The round guard of a wafer polisher is wider than the hood above it. This part closes the gap and carries the guard's upper track. Radii are from the guard's axis.

- Hood: a flat steel plate whose edge lies 458 mm in front of the axis and 488 mm to each side. It has eight M6 threads from below on a 924 mm circle, the first at 22.5° from the side. Its openings, out to radius 437 mm, stay free.
- Track: a 9 kg ring, 1,184 mm outside and 1,089 mm inside, hung by twelve M5 screws on a 1,105.4 mm circle, the first at 15°. They stand 5 mm out of its top.
- Two door switches hang on M4 screws, 536 mm in front of the axis, 19 and 41 mm to each side.
- The machine's column begins at radius 602 mm.
- Alkaline slurry splashes the underside.
- Quantity: 40 a year.

This is a flat ring that bridges from the hood to a wider track, so I cut it by laser from aluminium sheet 5052 and powder coat it against the slurry.

Its outside, 1,184 mm, is the track's, which leaves 10 mm to the column. Its bore of 896 mm stays 11 mm outside the hood's openings and still overlaps the hood's front edge by 10 mm, where the overlap is smallest.

The sheet is 6.35 mm thick because the track hangs on threads in it. The M5 screws engage for 5 mm, one diameter, and end 1.35 mm below the top face. The M4 threads for the switches are in the same sheet.

Eight 6.6 mm holes take the screws into the hood. With the ring's own 8 kg, each carries (9 + 8) × 9.81 / 8 = 21 N. The large cut edges are broken by 0.3 mm.

The part in build123d (millimetres):

```python
"""Guard roof."""

import math
from collections import Counter
from build123d import *

CLEAR = {3: 3.4, 4: 4.5, 5: 5.5, 6: 6.6, 8: 9, 10: 11, 12: 13.5}
BREAK, COVERED_HOLE = 0.3, 7
RIM_R = 592
ROOF_T = 6.35
ROOF_BORE_R = 448
ROOF_BOLT_R = 462
TRACK_BOLT_R = 552.7
SENSOR_SCREWS = [(-11, 0), (11, 0)]
GUARD_SWITCHES = [(-30, -536), (30, -536)]


def circle_of(radius, count, start=0):
    return [(radius * math.cos(a), radius * math.sin(a)) for a in (math.radians(start + 360 * k / count) for k in range(count))]


def moved(points, x=0, y=0):
    return [(u + x, v + y) for u, v in points]


def circles(plane, points, d):
    with BuildSketch(plane) as sketch:
        with Locations(*points):
            Circle(d / 2)
    return sketch.sketch


def disc(plane, d, bore=0):
    with BuildSketch(plane) as sketch:
        Circle(d / 2)
        if bore:
            Circle(bore / 2, mode=Mode.SUBTRACT)
    return sketch.sketch


def deburred(sheet, t, size, seams=()):
    """The sheet with the cut edges of both its sides broken, but for those of holes up to COVERED_HOLE in diameter and those that close a welded corner at these points. Size 0 leaves it as cut."""
    if not size:
        return sheet
    with BuildPart() as piece:
        add(sheet)
        sides = [face for face in piece.faces() if 2 * face.area > t * face.outer_wire().length]
        rims = [edge for face in sides for wire in face.wires() if wire.length > math.pi * COVERED_HOLE for edge in wire.edges()]
        chamfer([edge for edge, count in Counter(rims).items() if count == 1 and all(edge.distance_to(at) > size for at in seams)], size)
    return piece.part


CUT = Mode.SUBTRACT
TRACK_SCREWS = circle_of(TRACK_BOLT_R, 12, 15)
ROOF_SCREWS = circle_of(ROOF_BOLT_R, 8, 22.5)
GUARD_SWITCH_SCREWS = [screw for at in GUARD_SWITCHES for screw in moved(SENSOR_SCREWS, *at)]
edge = BREAK

with BuildPart() as roof:
    extrude(disc(Plane.XY, 2 * RIM_R, 2 * ROOF_BORE_R), ROOF_T)
    extrude(circles(Plane.XY, TRACK_SCREWS, 5), ROOF_T, mode=CUT)
    extrude(circles(Plane.XY, ROOF_SCREWS, CLEAR[6]), ROOF_T, mode=CUT)
    extrude(circles(Plane.XY, GUARD_SWITCH_SCREWS, 4), ROOF_T, mode=CUT)

result = deburred(roof.part, ROOF_T, edge)
```
